In the rotary drive of a wafer stage, a hand-turned screw moves this nut to and fro, and the nut swings an arm on the chuck's hub. Measured from the screw's axis:

- Screw: 1/4-28 thread, stainless steel. Two stops on it, 28.5 mm apart, end the nut's travel, which must be 6.24 mm to either side of the middle.
- Guide: a hard-anodised trough, 12 mm wide, its floor 6.5 mm below the axis and its rim 6.5 mm above. It must keep the nut from turning.
- Arm: passes over the trough, from 7.5 to 16.5 mm above the axis. It has a fork 6 mm wide, open along the arm, in which the nut's drive must turn and slide.
- Load: up to 520 N between nut and arm, along the screw.
- Little play, hand speed, 15 to 30 °C.
- 150 pieces a year.

The stops stand 28.5 mm apart and the travel is 12.5 mm in all, so the body is 16 mm long. That also gives 17 turns of thread.

The body is 11.94 mm wide and 12.9 mm high. It slides in the trough with 0.03 mm on either side, and the trough's walls keep it from turning with the screw.

A round pin, 5.96 mm thick, stands up into the fork and ends 1 mm below the arm's top. Below its chamfered tip it touches the arm over 7.5 mm. With 520 N acting 4.8 mm above the body, its root sees 520 x 4.8 / 20.8 = 120 MPa.

Pin and body are one piece. Only 3.3 mm of metal lies above the thread, too little to hold a pressed-in pin under this load.

Phosphor bronze runs well on the stainless screw and in the anodised trough. Body and pin are milled in one set-up, which keeps the pin square and central, and the thread is tapped afterwards.

The model, in build123d:

```python
"""Theta nut."""

from build123d import *

ARM_Z = 112.5
LEAD_IN = 0.5
ARM_T = 9
PIN_D = 6
THETA_SCREW_Z = 105
THETA_THREAD = 6.35
THETA_NUT_W, THETA_NUT_H, THETA_NUT_L = 12, 13, 16
Y = Vector(0, 1, 0)
Z = Vector(0, 0, 1)
CUT, ORIGIN = Mode.SUBTRACT, [(0, 0, 0)]


def oblong(u0, u1, v0, v1, r=0):
    return [(u0, v0, r), (u1, v0, r), (u1, v1, r), (u0, v1, r)]


def outline(corners):
    """A sketch through corners (u, v) or (u, v, radius)."""
    face = Face(Wire.make_polygon([c[:2] for c in corners]))
    for u, v, *r in corners:
        if r and r[0]:
            face = face.fillet_2d(r[0], [min(face.vertices(), key=lambda p: abs(p.X - u) + abs(p.Y - v))])
    return face


def prism(corners, start, end, way=Z, mode=Mode.ADD):
    """Extrudes a sketch of (x, y) along Z, of (x, z) along Y or of (y, z) along X."""
    plane = Plane.XY if way == Z else Plane.XZ if way == Y else Plane.YZ
    extrude(Pos(way * start) * (plane * outline(corners)), end - start, dir=way, mode=mode)


def rods(places, way, d, length, mode=Mode.ADD):
    with Locations(*[Plane(tuple(p), z_dir=way) for p in places]):
        Cylinder(d / 2, length, align=(Align.CENTER, Align.CENTER, Align.MIN), mode=mode)


def drill(places, way, d, depth):
    rods(places, way, d, depth, CUT)


w, h = THETA_NUT_W / 2 - 0.03, THETA_NUT_H / 2 - 0.05
with BuildPart() as nut:
    prism(oblong(-w, w, -THETA_NUT_L / 2, THETA_NUT_L / 2, 3), -h, h)
    rods(ORIGIN, Z, PIN_D - 0.04, ARM_Z + ARM_T - 1 - THETA_SCREW_Z)
    chamfer(nut.edges().sort_by(Axis.Z)[-1], LEAD_IN)
    drill([(0, -THETA_NUT_L / 2, 0)], Y, THETA_THREAD, THETA_NUT_L)

result = nut.part
```
